A drag chain with tubes and cables follows a carriage along a gantry, and its moving end needs a support. The carriage plate is 20 mm thick, and its rear edge has two M5 threads at mid-thickness, 27 mm each side of the middle. The chain's end bracket is 60 mm wide and stands on a level face 33.5 mm above those threads, centred 34 mm behind the edge. Its two M4 screws sit diagonally, 7 mm along and 17 mm across from that centre, the one nearer the plate on the left as seen from behind, with nuts underneath. The chain moves 450 mm with the carriage and loads the support with about 15 N. Twelve a year are needed.

Two faces at right angles and a load of 15 N call for no more than a bent strip. I laser-cut it from 3 mm 5052 sheet, which bends at an inside radius of one thickness without cracking, and fold it once.

The upright leg lies on the carriage plate's edge with two 5.5 mm holes. The shelf reaches 67 mm back, so it supports nearly the whole 60 mm of the chain's bracket. Both are 70 mm wide, which leaves 5 mm of metal beside the M5 holes.

The chain's load acts 31 mm behind the leg and bends the sheet with 0.5 N·m, about 4 MPa on a 70 × 3 section. Thinner sheet would carry that too, but 3 mm keeps the shelf from shaking as the carriage stops.

The nearer M4 nut sits 14 mm from the leg, clear of the bend, so a spanner reaches it from the side.

CAD program (FreeCAD, mm):

```python
"""Chain arm; the carriage plate's rear edge is at y = 161, its M5 threads are at z = 34, and x counts from its middle."""

import math
import FreeCAD as App
import Part
from FreeCAD import Vector

UP = Vector(0, 0, 1)
REAR = Vector(0, 1, 0)
CLEAR = {3: 3.4, 4: 4.5, 5: 5.5, 6: 6.6, 8: 9, 10: 11, 14: 14.5, 25: 25.5, 32: 32.5}
BLOCK_H = 24
CARRIAGE_Y = 161
CARRIAGE_T = 20
DRIVE_TOP_Z = BLOCK_H + CARRIAGE_T / 2
SHEET = 3  # sheet brackets; the inside radius is one thickness
ANCHOR_FOOT = 12.5
ANCHOR_HOLES = [(7, -17), (-7, 17)]  # from the link's middle: along, across
RUN_Y = 195
RUN_TOP = 80
ARM_W = 70
ARM_OUT = 228
ARM_SCREW = 27

ARM_TOP = RUN_TOP - ANCHOR_FOOT
ARM_BOTTOM = BLOCK_H + 2


def point(y, z):
    """A profile point on the arm's left side."""
    return Vector(-ARM_W / 2, y, z)


# The bend's centre and radii
bend_y = CARRIAGE_Y + 2 * SHEET
bend_z = ARM_TOP - 2 * SHEET
inside = SHEET
outside = 2 * SHEET
c45 = math.cos(math.radians(45))

p1 = point(CARRIAGE_Y, ARM_BOTTOM)
p2 = point(CARRIAGE_Y, bend_z)
p3 = point(bend_y, ARM_TOP)
p4 = point(ARM_OUT, ARM_TOP)
p5 = point(ARM_OUT, ARM_TOP - SHEET)
p6 = point(bend_y, ARM_TOP - SHEET)
p7 = point(CARRIAGE_Y + SHEET, bend_z)
p8 = point(CARRIAGE_Y + SHEET, ARM_BOTTOM)

profile = Part.Wire([
    Part.LineSegment(p1, p2).toShape(),
    Part.Arc(p2, point(bend_y - outside * c45, bend_z + outside * c45), p3).toShape(),
    Part.LineSegment(p3, p4).toShape(),
    Part.LineSegment(p4, p5).toShape(),
    Part.LineSegment(p5, p6).toShape(),
    Part.Arc(p6, point(bend_y - inside * c45, bend_z + inside * c45), p7).toShape(),
    Part.LineSegment(p7, p8).toShape(),
    Part.LineSegment(p8, p1).toShape(),
])
arm = Part.Face(profile).extrude(Vector(ARM_W, 0, 0))

for a, b in ANCHOR_HOLES:
    arm = arm.cut(Part.makeCylinder(CLEAR[4] / 2, 3 * SHEET, Vector(a, RUN_Y + b, ARM_TOP - 2 * SHEET), UP))
for u in (-ARM_SCREW, ARM_SCREW):
    arm = arm.cut(Part.makeCylinder(CLEAR[5] / 2, 3 * SHEET, Vector(u, CARRIAGE_Y - SHEET, DRIVE_TOP_Z), REAR))

result = arm
Part.show(result)
```
